Two propeller blades swing on pins between a hub and this part, which holds the pins' upper ends.
- Datum: the rotor's axis, with the pins along x.
- Hub: its middle block, 23.4 mm along x and 24 mm across, ends in a flat face on which this part rests. Four M3 screws go down through both on a 20 mm circle, at 45° to x. A 12 mm bore runs up the hub's middle.
- Pins: 27 mm either side of the axis, 6 mm in diameter. Their 10 mm heads rest on top, 3 mm above the hub's face.
- Blades: each root bears upward through a washer of 18 mm, with up to 59 N of lift and 35 N from a spring washer below it, and swings 91° each way.
- At 6,600 rpm each blade pulls the upper end of its pin outward with 1.6 kN.
- Fertiliser dust and rinse water.
- 900 a year.

The two pulls are equal and opposite, so the cap works mainly as a tie between the pins. A flat bar with round ends is enough: 76 mm long, 22 mm wide and 3 mm thick, milled from 6061-T6 and then anodised, since damp fertiliser pits bare aluminium.

The narrowest place is across the middle, where a 12 mm hole continues the hub's bore. There 10 x 3 mm remain, and 1.6 kN makes 53 MPa. Under a pin it is 1,600 / (6 x 3) = 89 MPa. Both are far below the alloy's yield of about 275. Bending by the lift and the spring washers, 94 N at each pin, is to be tested.

The pin holes are 6.1 mm, close enough to support the shoulder and wide enough to drop the pin in. The round ends have an 11 mm radius, so they cover the 18 mm washers completely. The thickness matches the pin's shoulder, so the heads just meet the top. All holes are drilled in the same setting as the outline.

The part in CadQuery (millimetres):

```python
"""Hub cap."""

import math
import cadquery as cq

CLEAR = {3: 3.4, 4: 4.5, 5: 5.5}
SPIGOT_D = 12
BLADE_PIVOT = 27
HUB_W = 24
HUB_CAP_T = 3
HUB_PCD = 20
CAP_PIN_HOLE = 6.1


def polar(radius, degrees):
    return radius * math.cos(math.radians(degrees)), radius * math.sin(math.radians(degrees))


def bolt_circle(d, count=4, start=45):
    return [polar(d / 2, start + 360 * k / count) for k in range(count)]


cap = (
    cq.Workplane("XY")
    .slot2D(2 * BLADE_PIVOT + HUB_W - 2, HUB_W - 2)
    .extrude(HUB_CAP_T)
)
holes = (
    cq.Workplane("XY")
    .pushPoints(bolt_circle(HUB_PCD))
    .circle(CLEAR[3] / 2)
    .extrude(HUB_CAP_T)
)
pin_holes = (
    cq.Workplane("XY")
    .pushPoints([(BLADE_PIVOT, 0), (-BLADE_PIVOT, 0)])
    .circle(CAP_PIN_HOLE / 2)
    .extrude(HUB_CAP_T)
)
spigot_hole = cq.Workplane("XY").circle(SPIGOT_D / 2).extrude(HUB_CAP_T)

result = cap.cut(holes).cut(pin_holes).cut(spigot_hole)
```
